A toy car carries its solar panel above the cells, so that a child's hand can get underneath. This part is the upright between them. The car is a wooden kit, glued together on a table.

Heights are from the underside of the deck.
- Foot: in a 4 mm plywood deck, through its full thickness.
- Head: in a 3 mm plywood plate that carries the panel. The panel's middle lies 2.25 mm above the plate's top face.
- Both plates will get holes to suit the upright.
- The cells in their holder reach 20.5 mm up. At least 35 mm must stay free between them and the plate, and the plate's top may be no higher than 77 mm.
- A wall hit puts 8 N on the panel, sideways to the upright.
- The builder must be able to start it into both holes by hand.
- 50,000 a year.

Bending at the deck's top face sets the thickness. With a length of 67 mm, the lever is 67 + 2.25 - 4 = 65.25 mm, and 8 N gives 522 N mm. A 5 mm dowel has a section modulus of 12.3 mm³, so the stress is 43 MPa. Beech breaks at roughly 100 MPa. At 4 mm the stress would be 83 MPa, too close for wood with uneven grain.

The 67 mm leaves about 43 mm between the cells and the plate, more than the 35 asked, and stays well under the height limit.

It is a plain dowel with no shoulder. The holes in both plates go right through, so the table top stops each end flush and a shoulder would add turning for nothing. The ends are rounded by 0.3 mm to start into the holes.

Beech dowel is sold round and to size. It is sawn to length, and tumbling a batch rounds the ends.

The model, in CadQuery:

```python
"""Mast."""

import cadquery as cq

LEAD_IN = 0.3  # radius on both ends
MAST_D = 5
MAST_L = 67

mast = (
    cq.Workplane("XY")
    .circle(MAST_D / 2)
    .extrude(MAST_L)
    .edges("%CIRCLE")
    .fillet(LEAD_IN)  # leads into the deck and the disc
)

result = mast
```
